Each folding arm of a small drone needs a spring that holds it at both ends of its swing. The arm's eye carries a lobe, and the spring must press on it toward the pivot with about 4 N at either stop and 13 N as the crest passes, 7.4 mm from the pivot axis. Counted from the spring's nose at either stop, the lobe rises from 5.8 mm off the axis at 1 degree to 6.95 mm at 10 degrees and 7.4 mm at 20.

The spring lives in two open-topped pockets on the far side of the lobe. Their seats face the pivot, 8.2 mm from its axis, and each pocket is 1.2 mm wide. Along the body they run from 14.96 to 16.76 mm ahead of the axis and from 7.16 to 8.96 mm behind it. The height free for the spring is 6.2 mm. It is dropped in from above and held by ribs of the next shell. Between the pockets the leaf is free to bend back: nothing stands behind it within 10 mm of the axis.

Arms are opened before and folded after each flight, and the craft may lie folded for months. 400,000 a year.

A load that lasts for months rules out plastic, which creeps. A leaf of 301 spring steel, 0.3 mm thick and 6 mm wide, keeps its force and fits the 6.2 mm height.

The feet stand 16.5 and 8.7 mm from the nose, as the pockets dictate. At 13 N the bending moment is 13 x 16.5 x 8.7 / 25.2 = 74 N mm. Over a section modulus of 0.09 mm³ that is about 820 MPa, and a little more inside the nose's tight bend: high but within hard-rolled 301.

The nose is bent up at 50 degrees and rounded to 1.4 mm inside, so the lobe can climb it from either side. The ends turn down into short feet at 45 degrees. They have 0.15 mm of play at each end, because the leaf spreads as it flattens and would jam if clamped.

The strip is slit to the finished width, so shearing leaves no scrap and a multi-slide makes all the bends. They lie across the rolling direction, which guards against cracks.

CAD program (CadQuery, mm):

```python
"""Detent spring. A steel strip along y with its nose toward +z, where the pivot is.
The origin is on the leaf's middle line, 7.3 from the pivot axis; -y is ahead and x runs along that axis.
It is drawn free, 0.6 into the lobe as that stands at either stop."""

import math
import cadquery as cq

LEAF_T, LEAF_H, LEAF_BEND_R, LEAF_ENDS, LEAF_FOOT = 0.3, 6, 1.4, (-16.5, 8.7), 0.8  # the ends' y from the nose
NOSE_H = 2.3
NOSE_SLOPE = 50


def slope(degrees):
    return math.tan(math.radians(degrees))


def leaf_line():
    """Corners (y, z) of a detent spring's middle line: foot, leaf, nose, leaf, foot."""
    (fore, aft), base = LEAF_ENDS, NOSE_H / slope(NOSE_SLOPE)
    return [(fore, -LEAF_FOOT), (fore + LEAF_FOOT, 0), (-base, 0), (0, NOSE_H), (base, 0), (aft - LEAF_FOOT, 0), (aft, -LEAF_FOOT)]


def beside(point, heading, distance):
    """The point moved square to a heading, to its left."""
    return (point[0] - distance * math.sin(heading), point[1] + distance * math.cos(heading))


def leaf_side(offset):
    """Points (y, z) of the strip's side at an offset from the middle line: an end, three for each bend, an end."""
    line = leaf_line()
    headings = [math.atan2(z1 - z0, y1 - y0) for (y0, z0), (y1, z1) in zip(line, line[1:])]
    points = [beside(line[0], headings[0], offset)]
    for corner, a, b in zip(line[1:], headings, headings[1:]):
        middle = (a + b) / 2
        radius = math.copysign(LEAF_BEND_R + LEAF_T / 2, b - a)  # positive where the line turns left
        centre = beside(corner, middle, radius / math.cos((b - a) / 2))
        points += [beside(centre, heading, offset - radius) for heading in (a, middle, b)]
    return points + [beside(line[-1], headings[-1], offset)]


upper, lower = leaf_side(LEAF_T / 2), leaf_side(-LEAF_T / 2)[::-1]

leaf = cq.Workplane("YZ").moveTo(*lower[-1])
for side in (upper, lower):
    leaf = leaf.lineTo(*side[0])
    for i in range(1, len(side) - 1, 3):
        leaf = leaf.lineTo(*side[i]).threePointArc(side[i + 1], side[i + 2])
    leaf = leaf.lineTo(*side[-1])
leaf = leaf.close().extrude(LEAF_H / 2, both=True)

result = leaf
```
